People will stand beside a parked multirotor. Each of its four rotor stations needs a rail round the outer side, to keep them off the propellers.

- Datum: the rotor axis, midway between two propellers of 675 mm radius, whose hubs sit 49 mm above and below.
- The rail starts and ends on two upright 40 mm aluminium tubes, 780 mm fore and aft of the axis.
- Keep 40 mm from the blade tips, and stay within 1,045 mm of the axis sideways.
- A small gusset will support each end from below, 125 mm out.
- A light fairing clips to the outer side. It needs straight rail from 250 mm on the craft's end side to 150 mm on the other.
- Load: 200 N downward at any point. Seams and soft aluminium yield at 110 MPa.
- 40 a year.

One bent tube does the job with no joint on the side that people touch. It runs 760 mm out from each upright and turns through two bends of 520 mm radius. Between them lies a straight of 520 mm, which reaches 260 mm each way and so takes the fairing. The gap to the blade tips is 759 - 16 - 675 = 68 mm.

The size is 32 x 1.5 mm, with a section modulus of 1,047 mm³. Leaning on a bend is worst: the nearer leg takes about 160 N, 590 mm beyond its gusset, which is 90 MPa. The outer run, taken as simply supported over 1,560 mm, sees 75 MPa at most. A 25 x 1.5 tube would see 127 MPa there and stay bent.

I buy 6061 in T4, which bends more readily than T6, and notch the ends to the uprights. The rail slopes down outward by 3°.

The model, in build123d:

```python
"""Guard.

The solid's origin lies on the axis of one upright, level with the brief's datum. x runs out along the first leg, y toward the other upright,
and z up, tilted 3 degrees with the rail. The datum on the rotor axis is at (0, 780, 0).
"""

import itertools
import math
from functools import cache
from typing import NamedTuple
from build123d import *

SIDES = (1, -1)  # left, right
ENDS = (-1, 1)  # front, rear
CORNERS = [(side, end) for end in ENDS for side in SIDES]
MAIN = (40, 2)
POST = (42, 3)
SPINE = (36, 2.5)
RAIL = (32, 1.5)
HOOP_TUBE = (40, 3)
CABIN_RAIL = (32, 3)
HARNESS_BAR = (32, 4)  # with the hoop and its stays it bears the shoulder straps' pull at 9 g, 7 kN, with 150 MPa at the seams
FAN_BAR = (36, 4)
STRUT = (25, 1.5)
PILLAR = (25, 3)
STAY = (20, 1.5)
LIGHT = (16, 1.5)
LACING = (14, 1.5)
BEARER = (40, 1.5, "box")
SEAT_BEARER = (40, 3, "box")
BOX_CORNER = 4
BEARER_SLEEVE = (16, 3)  # keeps a bolt from crushing its bearer
ROOT_GAP = 0.15  # a notch stands this far off the tube that it is welded to
POST_X, POST_Y, POST_FOOT, POST_TOP = 540, 835, 290, 815
FLOOR_Z, MID_Z, SILL_Z, ROOF_Z = 320, 570, 780, 1305
UPRIGHT_Y = (-150, 380)
DIAGONAL_Y = ((-595, -775), (-170, 10), (360, 180), (595, 775))  # on the mid rail, on the sill
PAN_Z = 332.5  # the top of the bearers
BEARER_Z = PAN_Z - BEARER[0] / 2
FLOOR_BEARER_Y = (-565, -300, 300, 565)
SEAT_BEARER_Y = (-110, 170)
FAN_STUB_X = (285, 120)
HOOP_Y, HOOP_X, HOOP_R, HARNESS_Z = 780, 370, 120, 1055
SPINE_KNEES = ((-1560, 1105), (-620, 1255), (-150, ROOF_Z))
KEEL_KNEE_Z, KEEL_LEVEL_Y, NOSE_TOP = 520, 1220, 806
CENTRE_POST_Y = 1415
ROTOR_X, ROTOR_Y, LOOP_Z = 755, 1540, 695
LOOP_HALF, LOOP_RISE, LOOP_SHOULDER, LOOP_FLAT = 780, 218, 162, 360
TIGHT_R, SWEEP_R = 90, 900  # the two bend radii of the 40 tube
NOSE_Y = ROTOR_Y + LOOP_HALF
TRUSS_HALF = 76
UPPER_LINK_Z, LOWER_LINK_Z = 735, (525, 645)
GUARD_REACH, GUARD_R, GUARD_DROOP = 760, 520, 3
BLADE_Y = 2141
BLADE_Z = 1093
BLADE_NOSE = 10
BLADE_SKIN = 1
SHOE_X = 655
SHOE_T = 4
TAIL_STRUTS = ((670, 30), (712, 92))  # foot's x on the brace, head's place along the chord
DUCT_Y = 590
DUCT_Z = 1355
DUCT_CREST = 180
FLANGE_X = 398
BAR_Y = DUCT_Y + DUCT_CREST
STOP_BOLT_Z = 400
STOP_BOLT_HOLE = 8.2
SEAT_X = 288
SEAT_BOLT_X = 140
CONSOLE_BOLT_X = 35


class Member(NamedTuple):
    """A tube's centre line in the craft: its ends and corners, and the bend radius at each corner."""
    stock: tuple
    points: list
    radii: tuple = ()


def tube(stock, *points, radii=()):
    return Member(stock, [Vector(p) for p in points], tuple(radii))


def flipped(member, x=1, y=1):
    return member._replace(points=[Vector(p.X * x, p.Y * y, p.Z) for p in member.points])


def both_sides(*members):
    return [flipped(m, side) for m in members for side in SIDES]


def four_corners(*members):
    """Members given at the rear left, at every corner."""
    return [flipped(m, side, end) for m in members for side, end in CORNERS]


def on(member, **place):
    """The point of a member's centre line at that x, y or z."""
    (axis, value), = place.items()
    k = "xyz".index(axis)
    for a, b in zip(member.points, member.points[1:]):
        p, q = tuple(a)[k], tuple(b)[k]
        if p != q and min(p, q) <= value <= max(p, q):
            return a + (b - a) * ((value - p) / (q - p))


def bow(way):
    line = ((-LOOP_HALF, 0), (-LOOP_HALF, LOOP_SHOULDER), (-LOOP_FLAT, LOOP_RISE), (LOOP_FLAT, LOOP_RISE), (LOOP_HALF, LOOP_SHOULDER), (LOOP_HALF, 0))
    return tube(MAIN, *[(ROTOR_X, ROTOR_Y + s, LOOP_Z + way * h) for s, h in line], radii=(TIGHT_R, SWEEP_R, SWEEP_R, TIGHT_R))


def cross(stock, y, z, half=POST_X):
    return tube(stock, (-half, y, z), (half, y, z))


def rail(z):
    return tube(CABIN_RAIL, (POST_X, -POST_Y, z), (POST_X, POST_Y, z))


def truss_rail(z):
    return tube(LIGHT, (0, NOSE_Y, z), (ROTOR_X, NOSE_Y, z))


TOP_BOW, LOW_BOW = bow(1), bow(-1)
LOOP_ROOT_Y = ROTOR_Y - LOOP_HALF
TRUSS_TOP, TRUSS_LOW = LOOP_Z + TRUSS_HALF, LOOP_Z - TRUSS_HALF
GUARD_OUT = Vector(GUARD_REACH, 0, 0).rotate(Axis.Y, GUARD_DROOP)
GUARD_ENDS = [Vector(ROTOR_X, y, LOOP_Z) for y in (LOOP_ROOT_Y, NOSE_Y)]
GUARD = tube(RAIL, GUARD_ENDS[0], GUARD_ENDS[0] + GUARD_OUT, GUARD_ENDS[1] + GUARD_OUT, GUARD_ENDS[1], radii=(GUARD_R, GUARD_R))
KEEL = tube(MAIN, (0, NOSE_Y, NOSE_TOP), (0, NOSE_Y, KEEL_KNEE_Z), (0, KEEL_LEVEL_Y, FLOOR_Z), (0, POST_Y, FLOOR_Z), radii=(TIGHT_R, SWEEP_R))
UPPER_LINK = tube(HOOP_TUBE, (POST_X, POST_Y, UPPER_LINK_Z), (ROTOR_X, LOOP_ROOT_Y, UPPER_LINK_Z))
LOWER_LINK = tube(MAIN, (POST_X, POST_Y, LOWER_LINK_Z[0]), (ROTOR_X, LOOP_ROOT_Y, LOWER_LINK_Z[1]))
HOOP_FOOT = on(UPPER_LINK, y=HOOP_Y)
HOOP = tube(HOOP_TUBE, HOOP_FOOT, (HOOP_X, HOOP_Y, ROOF_Z), (-HOOP_X, HOOP_Y, ROOF_Z), (-HOOP_FOOT.X, HOOP_Y, UPPER_LINK_Z), radii=(HOOP_R, HOOP_R))
FRONT_SPINE = tube(SPINE, (0, -NOSE_Y, TRUSS_TOP), *[(0, y, z) for y, z in SPINE_KNEES], (0, HOOP_Y, ROOF_Z), radii=[SWEEP_R] * len(SPINE_KNEES))
REAR_SPINE = tube(SPINE, (0, NOSE_Y, TRUSS_TOP), (0, HOOP_Y, ROOF_Z))
DASH_STRUT = tube(STRUT, on(FRONT_SPINE, y=-790), (170, -POST_Y, SILL_Z))
ROOF_STAY = tube(STRUT, (0, 230, ROOF_Z), (270, HOOP_Y, ROOF_Z))
ROOF_STUB = tube(STRUT, (0, 170, ROOF_Z), (85, 170, ROOF_Z))
FRONT_BOW = flipped(TOP_BOW, y=-1)
REAR_LONG_BRACE = tube(RAIL, on(REAR_SPINE, y=1050), on(TOP_BOW, y=ROTOR_Y + 660))
KEEL_STAYS = [tube(STAY, on(KEEL, y=y), on(LOW_BOW, y=ROTOR_Y - s)) for y, s in ((1090, 100), (890, 160))]
SHOE_Z = BLADE_Z - BLADE_NOSE - BLADE_SKIN - SHOE_T
TAIL_STRUT = [tube(LIGHT, on(REAR_LONG_BRACE, x=x), (SHOE_X, BLADE_Y + y, SHOE_Z)) for x, y in TAIL_STRUTS]


def handed(name, *members):
    """A tube whose notches make it left- or right-handed is two pieces."""
    return {f"{name} left": list(members), f"{name} right": [flipped(m, -1) for m in members]}


def cornered(name, member):
    """The same at both ends of the craft: the rear left tube also fits at the front right."""
    return handed(name, member, flipped(member, -1, -1))


FRAME = {
    "Post": four_corners(tube(POST, (POST_X, POST_Y, POST_FOOT), (POST_X, POST_Y, POST_TOP))),
    "Cross tube": [cross(MAIN, end * POST_Y, z) for z in (FLOOR_Z, SILL_Z) for end in ENDS],
    "Rail": both_sides(rail(FLOOR_Z), rail(SILL_Z)),
    "Mid rail": both_sides(rail(MID_Z)),
    "Floor bearer": [cross(BEARER, y, BEARER_Z) for y in FLOOR_BEARER_Y],
    "Seat bearer": [cross(SEAT_BEARER, y, BEARER_Z) for y in SEAT_BEARER_Y],
    "Upright": both_sides(*[tube(PILLAR, (POST_X, y, FLOOR_Z), (POST_X, y, MID_Z)) for y in UPRIGHT_Y]),
    "Side diagonal": both_sides(*[tube(STRUT, (POST_X, a, MID_Z), (POST_X, b, SILL_Z)) for a, b in DIAGONAL_Y]),
    "Front diagonal": both_sides(tube(STAY, (POST_X, -205, FLOOR_Z), (POST_X, -745, MID_Z))),
    "Rear diagonal": both_sides(tube(STAY, (POST_X, 425, FLOOR_Z), (POST_X, POST_Y, 468))),
    "Bow": four_corners(TOP_BOW, LOW_BOW),
    "Upper link": four_corners(UPPER_LINK),
    "Lower link": four_corners(LOWER_LINK),
    "Roll hoop": [HOOP],
    "Keel": [flipped(KEEL, y=end) for end in ENDS],
    "Front spine": [FRONT_SPINE],
    "Rear spine": [REAR_SPINE],
    "Front centre post": [tube(STAY, (0, -CENTRE_POST_Y, on(KEEL, y=CENTRE_POST_Y).Z), on(FRONT_SPINE, y=-CENTRE_POST_Y))],
    "Rear centre post": [tube(STAY, on(KEEL, y=CENTRE_POST_Y), on(REAR_SPINE, y=CENTRE_POST_Y))],
    "Harness bar": [cross(HARNESS_BAR, HOOP_Y, HARNESS_Z, on(HOOP, z=HARNESS_Z).X)],
    "Hoop diagonal": both_sides(tube(STRUT, (265, HOOP_Y, HARNESS_Z), on(HOOP, z=840))),
    "Hoop stay": both_sides(tube(PILLAR, (150, HOOP_Y, HARNESS_Z), (50, HOOP_Y, ROOF_Z))),
    "Roof stay": both_sides(ROOF_STAY),
    "Roof stub": both_sides(ROOF_STUB),
    **handed("Dash strut", DASH_STRUT),
    **handed("Canopy stay", tube(STAY, on(ROOF_STUB, x=60), on(DASH_STRUT, z=1020))),
    "Fan bar": [cross(FAN_BAR, BAR_Y, DUCT_Z, FLANGE_X)],
    "Fan bar stub": both_sides(*[tube(PILLAR, (x, HOOP_Y, ROOF_Z), (x, BAR_Y, DUCT_Z)) for x in FAN_STUB_X]),
    **handed("Front short brace", tube(RAIL, on(FRONT_SPINE, y=-1330), on(FRONT_BOW, y=-ROTOR_Y - 75))),
    **handed("Front long brace", tube(RAIL, on(FRONT_SPINE, y=-880), on(FRONT_BOW, y=-ROTOR_Y - 660))),
    **handed("Rear long brace", REAR_LONG_BRACE),
    **handed("Rear short brace", tube(RAIL, on(REAR_SPINE, y=1470), on(TOP_BOW, y=ROTOR_Y - 75))),
    **cornered("Keel brace", tube(RAIL, on(KEEL, y=1380), on(LOW_BOW, y=ROTOR_Y + 85))),
    "Outer keel stay": four_corners(KEEL_STAYS[0]),
    "Inner keel stay": four_corners(KEEL_STAYS[1]),
    "Truss rail": four_corners(truss_rail(TRUSS_LOW), truss_rail(TRUSS_TOP)),
    "Truss lacing": four_corners(*[tube(LACING, (a, NOSE_Y, TRUSS_LOW), (b, NOSE_Y, TRUSS_TOP)) for a, b in ((50, 362), (ROTOR_X - 50, ROTOR_X - 362))]),
    "Guard": [m._replace(points=m.points[::side * end]) for m, (side, end) in zip(four_corners(GUARD), CORNERS)],
    "Guard gusset": four_corners(*[tube(LACING, end - Vector(0, 0, 58), end + GUARD_OUT.normalized() * 125) for end in GUARD_ENDS]),
    **handed("Front tail strut", TAIL_STRUT[0]),
    **handed("Rear tail strut", TAIL_STRUT[1]),
}
MITRED = [name for name in FRAME if "tail strut" in name]  # their heads are cut level


class Hole(NamedTuple):
    """A hole or notch: its middle, its axis, its size and its length."""
    at: Vector
    along: Vector
    d: float
    length: float


def hole(at, along, d, length):
    return Hole(Vector(at), Vector(along).normalized(), d, length)


SLEEVES_X = [side * x for side in SIDES for x in (CONSOLE_BOLT_X, SEAT_X - SEAT_BOLT_X, SEAT_X + SEAT_BOLT_X)]
FRAME_HOLES = {
    "Post": [hole((POST_X, -POST_Y, STOP_BOLT_Z), (1, 0, 0), STOP_BOLT_HOLE, POST[0] + 4)],
    "Seat bearer": [hole((x, SEAT_BEARER_Y[0], BEARER_Z), (0, 0, -1), BEARER_SLEEVE[0] + 0.2, SEAT_BEARER[0] + 6) for x in SLEEVES_X],
    "Bow": [hole((ROTOR_X, -ROTOR_Y, LOOP_Z + LOOP_RISE + 19), (0, 0, -1), 6.2, 10)],
}


def nearest(a, b, c, d):
    """The closest points of the straights a to b and c to d."""
    u, v, clip = b - a, d - c, lambda t: min(max(t, 0), 1)
    skew = u.dot(u) * v.dot(v) - u.dot(v) ** 2
    s = clip((u.dot(v) * v.dot(a - c) - v.dot(v) * u.dot(a - c)) / skew) if skew > 1 else 0
    t = clip((a + u * s - c).dot(v) / v.dot(v))
    return a + u * clip((c + v * t - a).dot(u) / u.dot(u)), c + v * t


@cache
def legs(name, number):
    """A tube's straights, with a box round each."""
    points = FRAME[name][number].points
    return [(a, b, [min(pair) - 20 for pair in zip(a, b)], [max(pair) + 20 for pair in zip(a, b)]) for a, b in zip(points, points[1:])]


def buried(member, mate, node, chord):
    """Whether two tubes that end at one node part from each other while still inside the tube that they stand on."""
    u, v = [(m.points[1] - node if (m.points[0] - node).length < 1 else m.points[-2] - node).normalized() for m in (member, mate)]
    crotch = (u * mate.stock[0] + v * member.stock[0]) / 2 / u.cross(v).length
    return crotch.cross(chord.along).length < chord.d / 2


@cache
def meetings(name, number=0):
    """The copies that this tube is welded to, each with the notch that a hole saw cuts for it."""
    member, found = FRAME[name][number], []
    for other in list(FRAME)[:list(FRAME).index(name)]:
        for k, mate in enumerate(FRAME[other]):
            for (a, b, low, high), (c, d, lower, higher) in itertools.product(legs(name, number), legs(other, k)):
                if not all(p < s and r < q for p, q, r, s in zip(low, high, lower, higher)):
                    continue
                here, node = nearest(a, b, c, d)
                along = (d - c).normalized()
                chords = [notch for _, notch in found if (notch.at - node).length < 1 and notch.along.cross(along).length > 0.01]
                crossing = "brace" in name and "brace" in other and 1 < (here - node).length < RAIL[0]  # the upper is let into the lower
                low_set = "bearer" in name and other == "Rail" and (here - node).length < RAIL[0] / 2  # a bearer's axis lies under the rail's
                if crossing or low_set or (here - node).length < 0.1 and not (chords and buried(member, mate, node, chords[0])):
                    length = (member.stock[0] + mate.stock[0]) / along.cross((b - a).normalized()).length + 10
                    found.append((f"{other}-{k + 1}", Hole(node, along, mate.stock[0] + 2 * ROOT_GAP, round(length))))
    return found


@cache
def own_plane(name, number=0):
    """Where a tube's own coordinates lie: x along its first straight; y toward its first bend, or else across its first notch."""
    points = FRAME[name][number].points
    along = (points[1] - points[0]).normalized()
    if len(points) > 2:
        return Plane(points[0], along, along.cross(points[2] - points[1]))
    axes = [notch.along for _, notch in meetings(name, number)] or [Vector(0, 1, 0)]
    slanted = [axis * math.copysign(1, axis.dot(along)) for axis in axes if abs(axis.dot(along)) > 1e-3]
    up = (slanted or axes)[0]
    return Plane(points[0], along, up - along * up.dot(along))


def own_way(plane, way):
    return Vector(way.dot(plane.x_dir), way.dot(plane.y_dir), way.dot(plane.z_dir))


def own_line(name):
    return [own_plane(name).to_local_coords(p) for p in FRAME[name][0].points]


def own_holes(name, number=0):
    plane, once = own_plane(name, number), {}
    for h in [notch for _, notch in meetings(name, number)] + FRAME_HOLES.get(name, []):
        once.setdefault((h.d, *(round(v) for v in h.at), *(round(abs(v), 2) for v in h.along)), h)
    return [h._replace(at=plane.to_local_coords(h.at), along=own_way(plane, h.along)) for h in once.values()]


def tube_section(stock):
    with BuildSketch() as section:
        for size, mode in ((stock[0], Mode.ADD), (stock[0] - 2 * stock[1], Mode.SUBTRACT)):
            if "box" in stock:
                RectangleRounded(size, size, BOX_CORNER - (stock[0] - size) / 2, mode=mode)
            else:
                Circle(size / 2, mode=mode)
    return section.sketch


name = "Guard"

member, line = FRAME[name][0], own_line(name)
with BuildPart() as part:
    section = Plane.YZ.rotated((37 * ("box" not in member.stock), 0, 0)) * tube_section(member.stock)
    if member.radii:
        with BuildLine() as path:
            FilletPolyline(*line, radius=member.radii)
        sweep(section, path.wire())
    elif name in MITRED:
        extrude(section, amount=line[1].X + member.stock[0])
        split(bisect_by=Plane(line[1], z_dir=own_way(own_plane(name), Vector(0, 0, -1))))
    else:
        extrude(section, amount=line[1].X)
    for h in own_holes(name):
        with Locations(Plane(h.at, z_dir=h.along)):
            Cylinder(h.d / 2, h.length, rotation=(0, 0, 23), mode=Mode.SUBTRACT)

result = part.part
```
